This part ends a robot's forearm, 2 m from the elbow, and carries the tilting hand between two cheeks.

Datum: middle of the tilt axis (y, near side negative); x backward.

- Hand: its barrel, between the cheeks, is 240 mm wide and 272 mm across. Its nose is 258 mm high at 110 mm from the axis and 244 mm at 190 mm; grease ports on its near side reach y = −124. It tilts 125° each way.
- Near cheek: reducer flange seats at y = −150; 250 mm outside, 212 mm pilot, 16 M10 on 231 mm.
- Far cheek: a 6016 bearing (80 × 125 × 22) from y = 138 to 160, with an 80 × 110 × 10 seal inside it.
- Motor: across the fork at x = 279.6, 130 mm square, sliding ±3 mm along x. Its 202 mm plate seats at y = −172 with four M8 on 172 mm.
- A belt runs outside the near cheek, cables outside the far one; both need covers.
- Forearm tube: face at x = 770, 226 mm bore 9 mm deep, 16 M12 threads on 280 mm, and a 10 mm locating pin at the top of that circle.
- Bending there: 5.7 kN m.
- 200 a year.

Every kilogram here hangs 2 m from the elbow, so the fork is aluminium; the same casting in iron would weigh 2.6 times as much. Sand casting with cores forms the cheeks, the motor's room and the hollow neck in one piece.

The cheeks stand 254 mm apart, 6 mm clear of the hand's barrel on the far side and 8 mm on the near one. With 6 mm there too, the near cheek would be only 2 mm clear of the grease ports, and with the gap's rear wall at x = 186 the fully tilted nose would pass it by only about 1 mm. These faces are as cast, and each can be 1 to 2 mm out, so the hand might rub. The near cheek's inner face therefore stands at y = −128, and the whole rear wall, with its slopes, 4 mm further back, at x = 190. That leaves about 4 mm at both places, as much as two facing surfaces can be out together, and still 13 mm of metal in front of the motor's room. The motor's room is 138 mm square, so 1 mm is left when the motor slides its full 3 mm. Flat outer faces, at y = −200 and 180, take the two covers, and pockets behind them leave room for belt and cables.

The neck is 248 mm outside with a 206 mm bore. Its flange centres on the tube with a spigot 8 mm high. The bending loads the worst screw with 4 × 5.7 kN m / (16 × 0.28 m) = 5.1 kN, little for an M12. The heads would sink into aluminium when tightened, so hardened washers go under them. The flange's front face is as cast, too rough for them to seat flat, so it is spot-faced at each hole, 26 mm across and 2 mm deep, to x = 745. The cheeks bar the way from the front, so a back spot-facing cutter does it through the hole. The flange is 27 mm thick for this, once its tube side is faced: 25 mm stays under the washers, and M12 × 45 screws reach 17.5 mm into the tube.

The model, in CadQuery:

```python
"""Wrist fork."""

import math
import cadquery as cq


def polar(r, angle):
    return (r * math.cos(math.radians(angle)), r * math.sin(math.radians(angle)))


def ring(count, pcd, start=0):
    return [polar(pcd / 2, start + 360 * k / count) for k in range(count)]


FOREARM = 2070
SPOT_FACE = 2  # under a screw's washer on a cast face
LEAD = 1
SPIGOT_PLAY = 0.15
RING_PLAY = 0.02  # of the tilt bearing's outer ring, which slides into its H7 bore
PITCH = {6: 1, 8: 1.25, 10: 1.5}
CLEARANCE = {12: 13.5}
DOWEL = 10
DOWEL_LENGTH = 24
J5_REDUCER_OD, J5_REDUCER_PILOT, J5_REDUCER_FLANGE = 250, 212, 62
J5_CASE_SCREWS = ring(16, 231)
TUBE = 248
TUBE_X = -1300
TUBE_FLANGE, TUBE_FLANGE_THICK, TUBE_SPIGOT = 308, 25, (226, 8)
TUBE_SCREWS = ring(16, 280, 11.25)
WRIST_WASHER_OD = 24  # ISO 7089, 300 HV: keeps those screws' heads from sinking into the aluminium
J5_MOTOR_X = 279.6
OVAL, OVAL_Y, OVAL_SCREW_IN = (152, 136), -200, 16
FAR_OVAL = (150, 134)
FAR_OVAL_X = 225
FAR_OVAL_Y = 180
WRIST_GAP_NEAR, WRIST_GAP_Y, WRIST_GAP = -128, 126, [(-300, -200), (294, -200), (190, -45), (190, 45), (294, 200), (-300, 200)]  # the near side clears the hand's grease ports
WRIST_BODY = [(170, -185, 176, 136, 8), (290, -185, 176, 131, 8), (420, -162, 156, 127, 4.4), (540, -126, 126, 124.5, 2.1), (590, -123, 123, 123, 2)]  # x, near, far, half height, fullness
WRIST_ROOM = [(300, -140, 140, 100, 4), (420, -135, 125, 105, 3), (560, -107, 107, 107, 2)]
CHEEK_POCKET, CHEEK_POCKET_Y = [(84, 118), (150, 28), (240, 113)], -146
WRIST_TUBE_X, WRIST_BORE = 530, 206
J5_Y, J5_MOTOR_Y, MOTOR_ROOM, MOTOR_ROOM_R = -88, -172, 138, 24
J5_PLATE, J5_PLATE_SCREWS, BELT_TRAVEL = 202, ring(4, 172), 3
TRUNNION_BEARING_OD = 125
TRUNNION_Y = 138
TRUNNION_SEAL_OD = 110  # DIN 3760, its lip toward the hand


def across(y, x=0):
    """A workplane across the Y axis, facing -Y."""
    return cq.Workplane("XZ", origin=(x, y, 0))


def oval(plane, r0, r1, apart):
    """Two arcs and their tangents; the second centre lies apart along x."""
    turn = math.degrees(math.acos((r0 - r1) / apart))
    x, y = polar(r1, turn)
    return (
        plane.moveTo(*polar(r0, turn))
        .threePointArc((-r0, 0), polar(r0, -turn))
        .lineTo(apart + x, -y)
        .threePointArc((apart + r1, 0), (apart + x, y))
        .close()
    )


def full(x, near, far, half, fullness):
    """A section between an ellipse (2) and a rectangle (8)."""
    points = []
    for k in range(32):
        t = k * math.pi / 16
        reach = (abs(math.cos(t)) ** fullness + abs(math.sin(t)) ** fullness) ** (-1 / fullness)
        u, v = polar(reach, k * 11.25)
        points.append(cq.Vector(x, (near + far + (far - near) * u) / 2, half * v))
    return cq.Wire.assembleEdges([cq.Edge.makeSpline(points, periodic=True, parameters=list(range(33)))])


def lofted(sections):
    return cq.Workplane(obj=cq.Solid.makeLoft([full(*section) for section in sections]))


def tapped(plane, spots, size, depth):
    r = size / 2
    core, deeper = r - PITCH[size] / 2, depth + 3 * PITCH[size]  # the tap drill runs on for three pitches
    hole = (
        cq.Workplane("XZ")
        .polyline([(0, -deeper - 0.6 * core), (core, -deeper), (core, -depth), (r, -depth), (r, 0), (0, 0)])
        .close()
        .revolve(360, (0, 0), (0, 1))
        .val()
    )
    return plane.pushPoints(spots).eachpoint(lambda loc: hole.moved(loc), True)


def oval_screws(radii, apart, between):
    """Round the rim: five on the front arc, three on the rear one, and a row along each side."""
    r0, r1 = (r - OVAL_SCREW_IN for r in radii)
    rows = [(apart * k / between, s * (r0 + (r1 - r0) * k / between)) for k in range(1, between + 1) for s in (1, -1)]
    return [polar(r0, a) for a in range(90, 271, 45)] + rows + [(apart + polar(r1, a)[0], polar(r1, a)[1]) for a in (-45, 0, 45)]


OVAL_SCREWS = oval_screws(OVAL, J5_MOTOR_X, 3)
FAR_SCREWS = oval_screws(FAR_OVAL, FAR_OVAL_X, 2)
WRIST_END = FOREARM + TUBE_X

# the body, the neck with its flange and spigot, and the two cheeks
flange = WRIST_END - TUBE_FLANGE_THICK - SPOT_FACE
spigot_r = (TUBE_SPIGOT[0] - SPIGOT_PLAY) / 2
spigot_end = WRIST_END + TUBE_SPIGOT[1]
neck = (
    cq.Workplane("XY")
    .moveTo(WRIST_TUBE_X, 0)
    .lineTo(WRIST_TUBE_X, TUBE / 2 - 4)
    .lineTo(WRIST_TUBE_X + 6, TUBE / 2)
    .lineTo(flange - 4, TUBE / 2)
    .threePointArc(
        (flange - 4 + 4 * math.sqrt(0.5), TUBE / 2 + 4 - 4 * math.sqrt(0.5)),
        (flange, TUBE / 2 + 4),
    )
    .lineTo(flange, TUBE_FLANGE / 2 - 3)
    .threePointArc(
        (flange + 3 - 3 * math.sqrt(0.5), TUBE_FLANGE / 2 - 3 + 3 * math.sqrt(0.5)),
        (flange + 3, TUBE_FLANGE / 2),
    )
    .lineTo(WRIST_END, TUBE_FLANGE / 2)
    .lineTo(WRIST_END, spigot_r)
    .lineTo(spigot_end - LEAD, spigot_r)
    .lineTo(spigot_end, spigot_r - LEAD)
    .lineTo(spigot_end, 0)
    .close()
    .revolve(360, (0, 0), (1, 0))
)
near_cheek = (
    oval(across(WRIST_GAP_NEAR + 1), *OVAL, J5_MOTOR_X)
    .extrude(WRIST_GAP_NEAR + 1 - OVAL_Y)
    .faces(">Y").edges().fillet(8)
)
far_cheek = (
    oval(across(FAR_OVAL_Y), *FAR_OVAL, FAR_OVAL_X)
    .extrude(FAR_OVAL_Y - WRIST_GAP_Y + 1)
    .faces("<Y").edges().fillet(8)
)
fork = lofted(WRIST_BODY).union(neck).union(near_cheek).union(far_cheek)

# the hand's gap and the rooms inside
gap = (
    across(WRIST_GAP_Y)
    .polyline(WRIST_GAP).close()
    .extrude(WRIST_GAP_Y - WRIST_GAP_NEAR)
    .edges("|Y and (not <X) and (not >X)").fillet(20)
)
motor_room = (
    across(150, J5_MOTOR_X)
    .rect(MOTOR_ROOM, MOTOR_ROOM)
    .extrude(150 - OVAL_Y + 10)
    .edges("|Y").fillet(MOTOR_ROOM_R)
)
pocket = (
    across(CHEEK_POCKET_Y)
    .polyline(CHEEK_POCKET).close()
    .extrude(CHEEK_POCKET_Y - OVAL_Y + 10)
    .edges("|Y and <Z").fillet(12)
    .edges("|Y and (<X or >X)").fillet(8)
)
fork = (
    fork.cut(gap)
    .cut(lofted(WRIST_ROOM))
    .cut(cq.Workplane("YZ", origin=(500, 0, 0)).circle(WRIST_BORE / 2).extrude(WRIST_END + 20 - 500))
    .cut(motor_room)
    .cut(across(OVAL_Y + 12, 140).rect(160, 130).extrude(22))  # the belt's way
    .cut(pocket)
    .cut(pocket.mirror("XY"))
    .cut(across(FAR_OVAL_Y + 10, 140).slot2D(280 + 72, 72).extrude(FAR_OVAL_Y + 10 - 158))  # the cables' way
    .cut(across(170, 280).circle(35).extrude(40))
)

# seats of the reducer, the motor plate, and the trunnion's bearing and seal
case_y = J5_Y - J5_REDUCER_FLANGE
pilot_r, case_r = J5_REDUCER_PILOT / 2, J5_REDUCER_OD / 2 + 2
reducer_seat = (
    cq.Workplane("XY")
    .polyline([
        (0, 1 - WRIST_GAP_Y), (pilot_r, 1 - WRIST_GAP_Y), (pilot_r, case_y + LEAD), (pilot_r + LEAD, case_y),
        (case_r, case_y), (case_r, OVAL_Y), (0, OVAL_Y),
    ])
    .close()
    .revolve(360, (0, 0), (0, 1))
)
seal_r, bearing_r = TRUNNION_SEAL_OD / 2, (TRUNNION_BEARING_OD + RING_PLAY) / 2
trunnion_seat = (
    cq.Workplane("XY")
    .polyline([
        (0, WRIST_GAP_Y - 1), (seal_r, WRIST_GAP_Y - 1), (seal_r, TRUNNION_Y - LEAD), (seal_r + LEAD, TRUNNION_Y),
        (bearing_r, TRUNNION_Y), (bearing_r, FAR_OVAL_Y - LEAD), (bearing_r + LEAD, FAR_OVAL_Y), (0, FAR_OVAL_Y),
    ])
    .close()
    .revolve(360, (0, 0), (0, 1))
)
motor_seat = across(J5_MOTOR_Y, J5_MOTOR_X).circle(J5_PLATE / 2 + BELT_TRAVEL + 1).extrude(J5_MOTOR_Y - OVAL_Y)
fork = fork.cut(reducer_seat).cut(motor_seat).cut(trunnion_seat)

# the tube's screws and dowel
fork_end = cq.Workplane("YZ", origin=(WRIST_END, 0, 0))
washer_face = cq.Workplane("YZ", origin=(WRIST_END - TUBE_FLANGE_THICK, 0, 0))
fork = (
    fork.cut(washer_face.pushPoints(TUBE_SCREWS).circle(WRIST_WASHER_OD / 2 + 1).extrude(-SPOT_FACE - 1))  # starts 1 mm clear, to take the neck's fillet too
    .cut(fork_end.pushPoints(TUBE_SCREWS).circle(CLEARANCE[12] / 2).extrude(-TUBE_FLANGE_THICK - 1))
    .cut(fork_end.pushPoints([(0, math.hypot(*TUBE_SCREWS[0]))]).circle(DOWEL / 2).extrude(-DOWEL_LENGTH / 2 - 1))
)

# tapped holes
far_face = cq.Workplane(cq.Plane((0, FAR_OVAL_Y, 0), (1, 0, 0), (0, 1, 0)))
result = (
    fork.cut(tapped(across(case_y), J5_CASE_SCREWS, 10, 25))
    .cut(tapped(across(J5_MOTOR_Y, J5_MOTOR_X), J5_PLATE_SCREWS, 8, 16))
    .cut(tapped(across(OVAL_Y), OVAL_SCREWS, 8, 18))
    .cut(tapped(far_face, FAR_SCREWS, 6, 14))
)
```
